Each valve has two of these bolts, 40,000 a year, which hold down the flange over the stem packing and swing outwards when the packing is renewed. Everything is measured from the hinge: a 4.9 mm pin crosses an 8 mm wide slot whose floor comes within 6.2 mm; the flange, with a 9 mm hole, has its top face 24 mm up, sinking to 18 mm as the packing wears; and a standard M8 nut, 6.8 mm high, sits on it. The pull is 2.45 kN, and the thread must still run freely after years outdoors beside a steam line.

A thread that must come undone after years outdoors should not rust, so I use 304 stainless. The phosphated steel nut still can, so the thread needs grease. Cold heading a ball on wire and rolling the thread wastes little of it.

The ball is 11.5 mm across, so it turns 0.45 mm clear of the slot's floor. Milled cheeks 7.6 mm apart leave 0.2 mm a side in the slot, and the eye is drilled 5.1 mm for the pin. Through the eye 42 mm² remains, and 2.45 kN gives 59 MPa there; the M8 thread, with 36.6 mm², sees 67 MPa.

The bolt reaches 32 mm from the pin, 1.2 mm past the nut. The last 20 mm is threaded, down to 12 mm, so the nut can follow the flange to 18 mm with thread to spare. The plain shank is 7.1 mm, close to the pitch diameter, as rolling needs. A 3 mm radius blends it into the ball.

The model, in OpenSCAD:

```openscad
// Eye bolt.

$fn = 96;

bolt_d = 8;
bolt_shank_d = 7.1;
bolt_thread_l = 20;
bolt_l = 32;
eye_d = 11.5;
eye_t = 7.6;
eye_hole_d = 5.1;
eye_blend = 3;

r = bolt_d / 2;
start = bolt_l - bolt_thread_l;
eye_r = eye_d / 2;
shank_r = bolt_shank_d / 2;

// centre of the blend arc between eye and shank
blend_x = shank_r + eye_blend;
blend_z = sqrt(pow(eye_r + eye_blend, 2) - pow(blend_x, 2));
blend_a = atan2(blend_z, blend_x);

eye_steps = 48;
blend_steps = 16;

module bolt() {
    rotate_extrude()
        polygon(concat(
            [for (i = [0 : eye_steps])
                let (a = -90 + (blend_a + 90) * i / eye_steps)
                eye_r * [cos(a), sin(a)]],
            [for (i = [1 : blend_steps])
                let (a = 180 + blend_a * (1 - i / blend_steps))
                [blend_x, blend_z] + eye_blend * [cos(a), sin(a)]],
            [
                [shank_r, start],
                [r, start],
                [r, bolt_l - 0.8],
                [r - 0.8, bolt_l],
                [0, bolt_l]
            ]
        ));
}

// flats and hole of the eye
module flats() {
    for (side = [-1, 1])
        translate([0, side * (eye_t + eye_d) / 2, 0])
            cube([eye_d, eye_d, 1.5 * eye_d], center = true);
}

module hole() {
    rotate([90, 0, 0])
        cylinder(h = eye_d, d = eye_hole_d, center = true);
}

difference() {
    bolt();
    flats();
    hole();
}
```
